A dial indicator's small counting pointer needs a hub that joins its thin blade to the arbor. Distances run forward from the blade's rear face.

- Blade: aluminium, 0.2 mm thick, 1.6 mm hole in a round 2.5 mm across. It must never turn on the hub.
- Arbor: 1:50 taper, 0.792 mm at -1.65 and 0.752 mm at 0.35, then a short point. The hub is pushed on by hand tool, must hold by friction, and must come off again for service.
- The dial's face lies at -0.6; another pointer sweeps past at 1.0.
- Load: only the blade's own inertia when the plunger snaps back.
- Visible through the crystal.
- 8,000 a year.

Two joints decide this piece: one permanent, with the blade, and one that comes apart, with the arbor.

For the blade, a 1.6 mm neck fills its hole between a 2.5 mm head in front and a tail riveted out to 2.3 mm behind. The head is 0.4 mm thick and the tail 0.3 mm, so the hub stays 0.3 mm off the dial and 0.4 mm from the other pointer.

For the arbor, a plain 0.75 mm bore is enough, because the taper does the gripping. At the hub's rear mouth the arbor measures 0.765 mm, so the fit is 0.015 mm tight there and eases toward the front. A pull frees it.

The metal must spread under the riveting punch and stretch over the taper without cracking. Nickel silver does both, and it stays bright under the crystal. The hub is turned from bar.

CAD program (FreeCAD, mm):

```python
"""Short hub."""

import FreeCAD as App
import Part
from FreeCAD import Vector

SHORT_HUB_D = 2.5
POINTER_T, POINTER_HOLE, HUB_T, HUB_BORE, RIVET_D, RIVET_T = 0.2, 1.6, 0.4, 0.75, 2.3, 0.3


d = SHORT_HUB_D
tail_d = RIVET_D
tail_length = RIVET_T

tail = Part.makeCylinder(tail_d / 2, tail_length, Vector(0, 0, -tail_length))
neck = Part.makeCylinder(POINTER_HOLE / 2, POINTER_T)
hub = Part.makeCylinder(d / 2, HUB_T, Vector(0, 0, POINTER_T))
bore = Part.makeCylinder(
    HUB_BORE / 2, tail_length + POINTER_T + HUB_T + 2, Vector(0, 0, -tail_length - 1)
)

result = tail.multiFuse([neck, hub]).cut(bore).removeSplitter()
Part.show(result)
```
